The body of our survey drone is a round box in two halves of 1 mm polycarbonate. They meet edge to edge at mid-height with a 0.14 mm glue line, which is too narrow to trust alone. Design a piece that ties the halves together from inside and guides the upper one as it is lowered.

Datum: the body's axis and the seam plane. The wall's inside radius is 162 mm at the seam and about 0.2 mm less 5 mm above or below it. Arm stubs at 0, 90, 180 and 270 degrees, with their root blends, interrupt the wall for about 15 degrees each side of their axes. One piece goes in each quarter between them.

Allow for one arm's full thrust, 30 N, pulling across the seam in each quarter. We need 600 a year.

The butt joint offers only the 1 mm edge, so I add a lap. The strap is 10 mm high and centred on the seam, giving 5 mm of glue on each half. Over its 158 mm length that is about 790 mm² a side, five times the edge itself, and 30 N loads it to 0.04 MPa.

It is 1 mm polycarbonate, like the shells, so the same adhesive suits both faces. A guillotine cuts the flat strip, as a laser would char its edges. The strip is then bent hot over a form; no mould is needed for so plain a curve.

The outer radius is 161.75 mm. That leaves 0.25 mm for glue at the seam, and the leaning wall closes this to about 0.05 mm at the upper edge, so the upper half is guided as it comes down. The strap spans 56 of the 60 free degrees and stays clear of the stubs' root blends.

The model, in FreeCAD:

```python
"""Seam strap. Drawn from 0 to 56 degrees; fitted, it is turned 17 degrees about the body's axis, midway between two stubs."""

import FreeCAD as App
import Part
from FreeCAD import Vector
import math

WALL = 1
STRAP_R, STRAP_ANGLE, STRAP_H = 161.75, 56, 10  # lap strips inside the seam


def polar(radius, angle, z):
    return Vector(radius * math.cos(math.radians(angle)), radius * math.sin(math.radians(angle)), z)


def sector(inner, outer, start, end, z):
    """Part of a ring, between two angles."""
    middle = (start + end) / 2
    outer_arc = Part.Arc(polar(outer, start, z), polar(outer, middle, z), polar(outer, end, z))
    inner_arc = Part.Arc(polar(inner, end, z), polar(inner, middle, z), polar(inner, start, z))
    return Part.Face(Part.Wire([
        Part.LineSegment(polar(inner, start, z), polar(outer, start, z)).toShape(),
        outer_arc.toShape(),
        Part.LineSegment(polar(outer, end, z), polar(inner, end, z)).toShape(),
        inner_arc.toShape(),
    ]))


outline = sector(STRAP_R - WALL, STRAP_R, 0, STRAP_ANGLE, -STRAP_H / 2)
strap = outline.extrude(Vector(0, 0, STRAP_H))

result = strap
Part.show(result)
```
